This is the left half of the cover round a paint sprayer's motor, which also forms half of the handle for lifting the 11.4 kg machine, keeps fingers off 110 V wiring and leads cooling air in from below, through the motor and out at the rear. The halves meet on the upright plane through the motor's axis; with positions given as (back from the motor flange, up from the axis), the motor is 80 mm across and 190 mm long with a 72 mm fan to 208 mm, an M4 flange lug lies 57 mm out at (6.5, 31), and an 18 mm brush cap reaches 52 mm out at (171, 0). A circuit board screws on 38 mm out at (33.5, −66) and (96.5, −66), a switch panel 73.5 mm out at (7.5, −49.5), (123.5, −49.5), (107, −9.5) and (7.5, −9.5), and a 14 × 12.6 mm cord bush sits on the joint at (116, −66). The flange's edge, which the cover continues, runs 60 mm out from 34 mm below the axis to 53 mm above it, slants in to 49 mm out at 64 mm up, and ends 96 mm up. Five 4.2 mm tapping screws come through the other half at (27, 96.5), (143, 101), (169, 78), (215, −47) and (107.5, −88.5); 3,000 a year.

Handle, bosses, air slots and electrical cover in one piece call for injection moulding, in flame-retardant PA6-GF30. Walls are 3 mm with 1° of draft, and the piece draws straight off the joint plane.

The handle is a hollow bar, 17 mm deep in each half and about 21 mm high, with some 32 mm of finger room under it. Lifting with a jerk of three times the weight gives 336 N × 133 mm / 8 / 1,500 mm³ = 4 MPa over both halves.

Air enters through eight slots in the floor. A 1.6 mm baffle, 142 mm behind the flange, closes round the motor with 0.1 mm to spare, so that the fan draws its air through the can. The hollow handle opens into the cover on both sides of the baffle, though: under its screw bosses a gap 14 mm wide and some 6 mm high in this half would let warm air back to the inlet side. A 1.6 mm web therefore closes the handle's hollow, out to the joint, 90 mm behind the flange. The designer of the other half is asked for the same web at the same place, so that the two meet. Eleven slots at the rear let the air out.

Five bosses with 3.5 mm pilot holes take the screws from the other half. The two lower ones are long, so they are cored from outside. Posts carry the board, and a 21 mm hole gives access to the brush cap.

The part in CadQuery (millimetres):

```python
"""Near shell: the left half, seen from the front.

x = 0 is the joint plane, y runs back and z up; the motor flange is at y = 57 and the motor's axis at z = 34.
The half is drawn on +x and mirrored to -x at the end.
"""

import math
import cadquery as cq

DRAFT = 1
CRANK_Z = 82
MODULE = 1
GEAR_TEETH = 86
PINION_TEETH = 10
MOTOR_Z = CRANK_Z - MODULE * (GEAR_TEETH + PINION_TEETH) / 2
MOTOR_D = 80
BRUSH_Y = 228
FLANGE_Y = 57
NEAR_X = -60
FAR_X = 49
TOP_Z = 130
SHELL_LUG = (63.5, 65)  # y, z of the screws that hold the shells to the flange
WALL, FRAME_Y = 3, 72
HUMP = [(20, -18, 30), (260, -18, 30), (260, 83, 30), (20, 83, 30)]
HOOD = [(160, -20, 22), (290, -20, 24), (310, 40, 110), (291, 102, 30), (236, 102, 40), (160, 63, 22)]
HANDLE = [(57, 114, 8), (208, 121, 9), (205, 62, 8), (281, 62, 8), (229, 143, 32), (57, 136, 8)]
BOARD_BOX = [(73, -63, 8), (173, -63, 12), (173, 20, 8), (73, 20, 8)]
SWITCH_BOX = [(57, -23, 6), (192, -23, 6), (169, 32, 6), (57, 32, 6)]
HUMP_X = 48
HOOD_X = 54
HANDLE_X = 17
BOX_X = 48
PLATE_X = -73.5
VENT_Y, VENT_W, VENTS = 280, 4.4, range(2, 84, 8)
SHELL_SCREWS = [(84, 130.5), (200, 135), (226, 112), (272, -13), (164.5, -54.5)]
PLATE_SCREWS = [(64.5, -15.5), (180.5, -15.5), (164, 24.5), (64.5, 24.5)]
GRIP_AT = (BOARD_BOX[1][0], -32)
BOARD_X = -38
BOARD_AT = (122, -29)
BOARD_HOLES = [(-31.5, -3), (31.5, -3)]


def rounded(corners, inset=0):
    """A sketch from (u, v, corner radius) points."""
    sketch = cq.Sketch().polygon([c[:2] for c in corners + corners[:1]])
    for u, v, *radius in corners:
        if radius:
            sketch.vertices(cq.selectors.NearestToPointSelector((u, v, 0))).fillet(radius[0]).reset()
    if inset:
        return cq.Sketch().face(sketch.wires().val().offset2D(-inset)[0])
    return sketch


def pegs(x, points, d, length, slope=0):
    """Round bars or holes along x, d across at their start, which narrow by the slope."""
    end = d - 2 * length * math.tan(math.radians(slope))
    peg = cq.Solid.makeCone(d / 2, end / 2, length) if slope else cq.Solid.makeCylinder(d / 2, length)
    return cq.Workplane("YZ", origin=(x, 0, 0)).pushPoints(points).eachpoint(peg, useLocalCoordinates=True)


def beyond(y, way):
    """The space behind a plane across the motor's axis that leans by the draft."""
    rise = 100 * way * math.tan(math.radians(DRAFT))
    return (
        cq.Workplane("XY", origin=(0, 0, -100))
        .polyline([(0, y), (100, y + rise), (100, 400), (0, 400)])
        .close()
        .extrude(300)
    )


def frame(inset, y0, y1):
    """The collar that continues the flange's outline."""
    right = [(-NEAR_X, 1, 5), (-NEAR_X, 87, 6), (FAR_X, 98, 6)]
    outline = [(-10, -0.5), *right, (FAR_X, TOP_Z, 11), (-10, TOP_Z + 1.5)]
    return cq.Workplane("XZ", origin=(0, y1, 0)).placeSketch(rounded(outline, inset)).extrude(y1 - y0)


def shell_form(inset=0):
    """The solid outside of a shell, or with an inset the room in it."""
    switch_box = [(y - 10 * (y == FLANGE_Y), z, r) for y, z, r in SWITCH_BOX]
    lumps = [
        (HUMP, HUMP_X, 27),
        (HOOD, HOOD_X, 19),
        (HANDLE, HANDLE_X, 7),
        (BOARD_BOX, BOX_X, 5),
        (switch_box, -PLATE_X, 3.5),
    ]
    form = frame(inset, FLANGE_Y - 5, FRAME_Y + 5).cut(beyond(FRAME_Y - inset, -1))
    for outline, depth, edge in lumps:
        lump = (
            cq.Workplane("YZ")
            .placeSketch(rounded(outline, inset))
            .extrude(depth - inset, taper=DRAFT)
            .faces(">X")
            .edges()
            .fillet(edge - inset)
        )
        form = form.union(lump)
    return form.intersect(beyond(FLANGE_Y + inset, 1))


def cut_notches(shell):
    """Openings that run out to the parting: for the flange and the motor, the cord grip, and the air inlet."""
    motor = (
        cq.Workplane("XZ", origin=(0, FLANGE_Y + 6, MOTOR_Z))
        .circle((MOTOR_D + 0.4) / 2)
        .extrude(9)
    )
    grip = (
        cq.Workplane("XZ", origin=(0, GRIP_AT[0] + 4, GRIP_AT[1]))
        .placeSketch(cq.Sketch().circle(7).rect(12.6, 16, mode="i"))
        .extrude(9)
    )
    inlet = (
        cq.Workplane("YZ")
        .pushPoints([(y + 3.5 / 2, -62) for y in range(94, 151, 8)])
        .rect(3.5, 8)
        .extrude(34, taper=DRAFT)
    )
    return shell.cut(frame(WALL, FLANGE_Y - 3, FLANGE_Y + 6)).cut(motor).cut(grip).cut(inlet)


def cut_windows(shell):
    """Openings that the cavity forms: air outlets, the brush cap's hole, the switch window and the screws' wells."""
    vents = cq.Workplane(cq.Plane(origin=(HOOD_X + 2, 0, 0), xDir=(0, -1, 0), normal=(-1, 0, 0)))
    for z in VENTS:
        length = 315 - VENT_Y + (z - 38) ** 2 / 200
        vents = vents.moveTo(-315, z - VENT_W / 2).rect(length, VENT_W, centered=False)
    vents = vents.extrude(30, taper=DRAFT)
    switch = (
        cq.Workplane("YZ", origin=(-PLATE_X - 4, 0, 0))
        .center(111, 2)
        .rect(82, 36)
        .extrude(6)
        .edges("|X")
        .fillet(4)
    )
    return (
        shell.cut(vents)
        .cut(pegs(HOOD_X - 5, [(BRUSH_Y, MOTOR_Z)], 21, 6))
        .cut(pegs(HOOD_X - 1, [(BRUSH_Y, MOTOR_Z)], 34, 2, -45))
        .cut(pegs(-NEAR_X - WALL - 1, [SHELL_LUG], 4.5, 6))
        .cut(pegs(14, [(y, z) for y, z in SHELL_SCREWS if z < 0], 8.4, 60, -0.6))  # they core out the long bosses
        .cut(switch)
    )


def motor_shell():
    low_screws = [(y, z) for y, z in SHELL_SCREWS if z < 0]
    high_screws = [(y, z) for y, z in SHELL_SCREWS if z > 0]
    posts = [(BOARD_AT[0] + u, BOARD_AT[1] + v) for u, v in BOARD_HOLES]

    # baffle: the fan draws its air through the motor
    spread = 60 * math.tan(math.radians(0.5))
    baffle = (
        cq.Workplane("XY", origin=(0, 0, -30))
        .polyline([(0, 199), (60, 199 - spread), (60, 200.6 + spread), (0, 200.6)])
        .close()
        .extrude(125)
        .cut(cq.Workplane("XZ", origin=(0, 210, MOTOR_Z)).circle((MOTOR_D + 0.2) / 2).extrude(20))
    )
    # web: keeps warm air from going back through the hollow handle
    web = (
        cq.Workplane("XY", origin=(0, 0, 110))
        .polyline([(0, 147), (60, 147 - spread), (60, 148.6 + spread), (0, 148.6)])
        .close()
        .extrude(40)
    )
    inside = (
        baffle.union(web)
        .union(pegs(0, SHELL_SCREWS, 10, 60, -0.6))
        .union(pegs(11.5, low_screws, 13.4, 50, -0.6))
        .union(pegs(-PLATE_X - 12, PLATE_SCREWS, 10, 12, -1))
        .union(pegs(-BOARD_X, posts, 6.5, BOX_X + BOARD_X, -1))
        .intersect(shell_form(WALL / 2))
    )

    ridges = [(y, HANDLE[0][1] + 1.2 + (y - HANDLE[0][0]) * 7 / 151) for y in (112, 136, 160, 184)]
    shell = (
        shell_form()
        .union(pegs(0, ridges, 5, 11, 6))  # finger ridges
        .cut(shell_form(WALL))
        .union(inside)
    )
    shell = cut_windows(cut_notches(shell))
    return (
        shell.union(pegs(-1.5, SHELL_SCREWS, 7, 1.5))
        .cut(pegs(-1.5, low_screws, 3.5, 16, 0.5))
        .cut(pegs(-1.5, high_screws, 3.5, 15, 0.5))
        .cut(pegs(-PLATE_X - 12, PLATE_SCREWS, 3.4, 12))
        .cut(pegs(-BOARD_X, posts, 2.3, BOX_X - WALL / 2 + BOARD_X, 0.5))
    )


result = motor_shell().mirror("YZ")
```
